In a robot finger the outer joint follows through a bar, and play in the pins would let the tip flop. A spring round the joint's pin has to open it gently at all times.

- Pin 3 mm across, in a pocket 7.5 mm wide between two bushes.
- One end bears on a wall of the finger's link, 5 mm behind the pin's axis, which runs down from about 7 mm below it.
- The other end bears on the tip's pocket floor, 2.6 mm from the axis; the coil must turn under that floor. With the finger open, the floor slopes down 25° toward the palm side.
- The joint closes through about 82°.
- The torque must exceed 13 N mm, the finger's weight, all the way, and stay under 30 N mm so as not to load the drive.
- 250,000 closings.
- 600 a year.

Low torque over a wide angle in a narrow pocket calls for many turns of thin wire. I wind it from 0.6 mm spring steel and stress-relieve it.

The coil has 10.3 turns at 0.62 mm pitch, 7.0 mm over the wire in the 7.5 mm pocket. Its mean diameter is 4.3 mm. That is 4.9 mm outside, so it turns under the floor at 2.6 mm, and 3.7 mm inside, clear of the pin even when wound tighter.

The rate is 206,000 × 0.6⁴ / (64 × 4.3 × 10.3) = 9.4 N mm per radian. With 92° of preload it gives about 15 N mm open and 29 closed; bending of the legs takes a little off both.

The program draws the spring in place in the open finger, already wound up by those 92°. It must be made with that much less wrap: 3,702 − 92 = 3,610°, which is 10 turns and 10°, at 4.4 mm mean diameter. Made as drawn, it would give no torque with the finger open, and the tip would flop.

One leg is 10 mm long, to reach the link's wall. The other, 4 mm, lies on the tip's floor. It is wound right-handed, so closing tightens the coil.

The wire sees up to about 1,430 MPa when closed. That is high, and its life needs a test.

The part in build123d (millimetres):

```python
"""Return spring, as it sits in the open finger: wound up by 92 degrees from its free shape."""

import math
from build123d import *

SPRING_WIRE = 0.6
SPRING_D = 4.3
SPRING_PITCH = 0.62
SPRING_WRAP = 10 * 360 + 102
SPRING_LEGS = (10, 4)
SPRING_L = SPRING_PITCH * SPRING_WRAP / 360
Y = Vector(0, 1, 0)


def turned(point, degrees, about=(0, 0)):
    """The point turned anticlockwise, then carried to `about`."""
    c, s = math.cos(math.radians(degrees)), math.sin(math.radians(degrees))
    return (about[0] + point[0] * c - point[1] * s, about[1] + point[0] * s + point[1] * c)


SPRING_TIPS = (SPRING_D / 2, -SPRING_LEGS[0], 0), (*turned((SPRING_D / 2, SPRING_LEGS[1]), SPRING_WRAP), SPRING_L)

with BuildPart() as spring:
    with BuildLine() as wire:
        coil = Helix(SPRING_PITCH, SPRING_L, SPRING_D / 2)
        Line(SPRING_TIPS[0], coil @ 0)
        Line(coil @ 1, SPRING_TIPS[1])
    with BuildSketch(Plane(SPRING_TIPS[0], z_dir=Y)):
        Circle(SPRING_WIRE / 2)
    sweep(path=wire.line)

result = spring.part
```
